- Holds one drone motor on the end of its arm and houses the motor's speed controller.
- Datum: the point where the motor's axis crosses the arm tube's; x away from the craft, z up, mm.
- Motor: foot 50 across on a face at z = 13, four M3 threads on a 25 circle, 5.5 deep. Its shaft end needs an 11 opening. Its base is open for leads and air about 21 from the axis, in four directions.
- Arm tube: 25 outside, ends at x = −41, held without play and removable. A 3 mm spring pin at x = −47 sets its angle. Three leads come out of it.
- Controller: 32 × 24 × 8, lies on a flat lid that closes the underside.
- Load: 42.5 N of thrust and 0.85 N m of motor torque.
- Outdoors, 300 a year.

I mill it from 6061: the motor's face must lie true to the tube's bore, and 300 a year doesn't pay for a die.

The body is a 62 mm drum, 26 mm high, with 2.5 mm walls and a 4 mm roof. An M3 × 8 screw then leaves 4 mm of thread in the motor's foot. The 22 mm of room below takes the controller and its leads. Four 10 mm holes in the roof meet the motor's openings, one for leads and three for air. Four bosses carry M2.5 threads for the lid.

The socket is 29 mm outside and reaches to x = −79, so it grips 38 mm of tube; thrust bends it there with 42.5 × 0.079 = 3.4 N m. A 1.5 mm saw slit along the underside lets two M3 screws in round lugs draw the 2 mm wall shut. Beyond the tube the bore narrows to 16 mm, which gives the tube its stop and the leads their way in.

The model, in build123d:

```python
"""Motor pod."""

import math
from build123d import *

ON = (Align.CENTER, Align.CENTER, Align.MIN)
UNDER = (Align.CENTER, Align.CENTER, Align.MAX)
CLEAR = {2: 2.4, 2.5: 2.9, 3: 3.4}  # ISO 273 clearance holes
PITCH = {2: 0.4, 2.5: 0.45, 3: 0.5, 4: 0.7, 5: 0.8}
LEAD_IN = 0.5
TUBE_FROM = 20
TUBE_L = 330
TUBE_SEAT = 25.1
TUBE_PIN = (3, 4)
POD_PIN_AT = -47
MOTOR_AT = 391
POD_D, POD_H, POD_WALL, POD_ROOF, POD_NECK, POD_BLEND, POD_BORE = 62, 26, 2.5, 4, -39, 10, 16
SOCKET_D, SOCKET_END, POD_BORE_END = 29, -79, -15
LUGS, LUG_Z, LUG_R, LUG_W, RIB_Z = (-69, -51), -19.5, 4.5, 11, -16
SLIT_W, SLIT_SAW, SLIT_END = 1.5, 40, (-48, -31)
LID_PCD = 54
LID_BOSS = 4
LID_THREAD = 6
LEAD_HOLE_AT, LEAD_HOLE = 21, 10
MOTOR_PCD = 25
MOTOR_OPEN = 11


def polar(r, angle):
    return r * math.cos(math.radians(angle)), r * math.sin(math.radians(angle))


def ring(d, count, start=0):
    return [polar(d / 2, start + 360 * i / count) for i in range(count)]


def tapped(size, depth):
    """A blind tapped hole at each current place, drilled three pitches deeper."""
    Cylinder(size / 2, depth, align=UNDER, mode=Mode.SUBTRACT)
    Cylinder((size - PITCH[size]) / 2, depth + 3 * PITCH[size], align=UNDER, mode=Mode.SUBTRACT)


def facing(origin, normal):
    return Location(Plane(origin, z_dir=normal))


LID_SCREWS = ring(LID_PCD, 4, 45)
SOCKET_DEPTH = TUBE_FROM + TUBE_L - MOTOR_AT - SOCKET_END


def pod_plan():
    with BuildSketch() as plan:
        Circle(POD_D / 2)
        Rectangle(-POD_NECK, SOCKET_D, align=(Align.MAX, Align.CENTER))
        fillet(plan.vertices().filter_by(lambda v: POD_NECK + 1 < v.X < 0), POD_BLEND)
    return plan.sketch


def pod_room():
    with BuildSketch() as room:
        Circle(POD_D / 2 - POD_WALL)
        with Locations(LID_SCREWS):
            Circle(LID_BOSS, mode=Mode.SUBTRACT)
        fillet(room.vertices().filter_by(lambda v: abs(math.hypot(v.X, v.Y) - POD_D / 2 + POD_WALL) < 0.01), 5.5)
    return room.sketch


def socket_end():
    """The socket and the rib under it, seen along the tube."""
    with BuildSketch() as end:
        Circle(SOCKET_D / 2)
        Rectangle(LUG_W, LUG_R - LUG_Z, align=(Align.CENTER, Align.MAX))
        fillet(end.vertices().filter_by(lambda v: LUG_Z < v.Y < -1), 5.5)
    return end.sketch


def lug_waste():
    """What is cut from the rib to leave two round lugs."""
    with BuildSketch() as waste:
        with Locations((SOCKET_END - 10, RIB_Z)):
            Rectangle(POD_NECK - SOCKET_END + 20, 20, align=(Align.MIN, Align.MAX))
        with Locations([(x, LUG_Z + 5) for x in LUGS]):
            SlotCenterToCenter(10, 2 * LUG_R, rotation=90, mode=Mode.SUBTRACT)
        fillet(waste.vertices().filter_by(lambda v: abs(v.Y - RIB_Z) < 0.01 and SOCKET_END < v.X < POD_NECK), 3.2)
    return waste.sketch


with BuildPart() as pod:
    extrude(pod_plan(), POD_H / 2, both=True)
    extrude(Plane.YZ.offset(SOCKET_END) * socket_end(), POD_NECK - SOCKET_END)
    extrude(Plane.XZ * lug_waste(), SOCKET_D, both=True, mode=Mode.SUBTRACT)
    extrude(Plane.XY.offset(-POD_H / 2) * pod_room(), POD_H - POD_ROOF, mode=Mode.SUBTRACT)
    with Locations(facing((SOCKET_END, 0, 0), (-1, 0, 0))):
        Cylinder(TUBE_SEAT / 2, SOCKET_DEPTH, align=UNDER, mode=Mode.SUBTRACT)
        Cylinder(POD_BORE / 2, POD_BORE_END - SOCKET_END, align=UNDER, mode=Mode.SUBTRACT)
        Cone(TUBE_SEAT / 2, TUBE_SEAT / 2 + LEAD_IN, LEAD_IN, align=UNDER, mode=Mode.SUBTRACT)
    with BuildSketch(Plane.XZ):
        with Locations((SLIT_END[0] - SLIT_SAW / 2, SLIT_END[1])):
            SlotCenterToCenter(SLIT_SAW, SLIT_SAW)
    extrude(amount=SLIT_W / 2, both=True, mode=Mode.SUBTRACT)
    with Locations([facing((x, 0, LUG_Z), (0, -1, 0)) for x in LUGS]):
        Hole(3 / 2)
        Cylinder(CLEAR[3] / 2, LUG_W, align=ON, mode=Mode.SUBTRACT)
    with Locations(facing((POD_PIN_AT, 0, 0), (0, -1, 0))):
        Cylinder(TUBE_PIN[0] / 2, SOCKET_D, align=ON, mode=Mode.SUBTRACT)
    with BuildSketch():
        Circle(MOTOR_OPEN / 2)
        with Locations(ring(MOTOR_PCD, 4, 45)):
            Circle(CLEAR[3] / 2)
        with Locations(ring(2 * LEAD_HOLE_AT, 4)):  # one for the leads, three for air
            Circle(LEAD_HOLE / 2)
    extrude(amount=POD_H, mode=Mode.SUBTRACT)
    with Locations([facing((x, y, -POD_H / 2), (0, 0, -1)) for x, y in LID_SCREWS]):
        tapped(2.5, LID_THREAD)

result = pod.part
```
